The elbow motor of a palletizing robot sticks out of its housing and needs a cover against dust, splashes and knocks. Datum: the motor's axis and the housing's joint face; x across, z up.

- The housing's rim is a half circle of radius 93 below the axis, with straight sides up to z 175 and corners of radius 14. It is 7 mm wide.
- Five M5 threads in 15 mm ears: (±98, 30), (±98, 140) and (0, -98).
- A gasket, 0.8 mm thick when tightened, lies between.
- The motor's body is 130 mm across its four flats, with its corners cut back to within 76 mm of the axis. It reaches 46 mm beyond the face, and its Ø84 encoder 84 mm.
- Leads rise from the motor into the housing, up to 9 mm thick.
- It comes off for service.
- Quantity: 300 a year, sealed to IP54.

A deep shell with a flat, stiff rim suits a sand casting in aluminium A356. At 300 a year it needs only a pattern and a core box, and it takes knocks that would dent thin sheet.

The outline follows the housing's rim, so the joint is flush and the room above the motor stays free for the leads. The hood is 92 mm deep with a 5 mm end wall, which leaves nearly 4 mm behind the encoder. The side walls are about 6 mm. They lean in by 2 mm over the first 72 mm, which is the draft, and the last 20 mm is a broad bevel.

Five ears, 8 mm thick, carry the screws outside the gasket's main band, so the shell needs no bosses inside. Each has a 5.5 mm hole and a spot face 10 mm across and 1.5 deep, which gives the screw's head a flat seat on the cast surface.

The model, in CadQuery:

```python
"""J3 motor hood. The motor's axis is the y axis; the joint face lies at y = 84, and the hood reaches from there to y = 176."""

import cadquery as cq

CLEARANCE = {3: 3.4, 4: 4.5, 5: 5.5, 6: 6.6, 8: 9, 10: 11, 12: 13.5}

HOOD_R = 93
HOOD_TOP = 175
HOOD_FACE = 84
HOOD_END = 176
HOOD_WALL = 5
HOOD_EAR, HOOD_SCREWS = 15, [(-98, 30), (-98, 140), (0, -98), (98, 30), (98, 140)]


def hood_outline(y, inset=0):
    r, top = HOOD_R - inset, HOOD_TOP - inset
    corner = max(14 - inset, 6)
    return (
        cq.Workplane("XZ", origin=(0, y, 0))
        .moveTo(r, 0)
        .lineTo(r, top - corner)
        .tangentArcPoint((r - corner, top), relative=False)
        .lineTo(-r + corner, top)
        .tangentArcPoint((-r, top - corner), relative=False)
        .lineTo(-r, 0)
        .threePointArc((0, -r), (r, 0))
        .close()
        .val()
    )


HOOD_FLANGE, HOOD_SEAT = 8, (10, 1.5)  # the ears' thickness; the spot face under each screw's head: diameter, depth


def motor_hood_casting():
    shoulder = HOOD_END - 20
    outside = cq.Solid.makeLoft(
        [hood_outline(HOOD_FACE, 0), hood_outline(shoulder, 2), hood_outline(HOOD_END, 18)], True
    )
    inside = cq.Solid.makeLoft(
        [
            hood_outline(HOOD_FACE - 5, HOOD_WALL + 1),
            hood_outline(shoulder - 2, HOOD_WALL + 3),
            hood_outline(HOOD_END - HOOD_WALL, 21),
        ],
        True,
    )
    ears = (
        cq.Workplane("ZX", origin=(0, HOOD_FACE, 0))
        .pushPoints([(z, x) for x, z in HOOD_SCREWS])
        .circle(HOOD_EAR / 2)
        .extrude(HOOD_FLANGE, taper=3)
    )
    return cq.Workplane(obj=outside).union(ears).cut(cq.Workplane(obj=inside))


result = (
    motor_hood_casting()
    .copyWorkplane(cq.Workplane("ZX", origin=(0, HOOD_FACE + HOOD_FLANGE, 0)))
    .pushPoints([(z, x) for x, z in HOOD_SCREWS])
    .cboreHole(CLEARANCE[5], *HOOD_SEAT, depth=HOOD_FLANGE + 1)
)
```
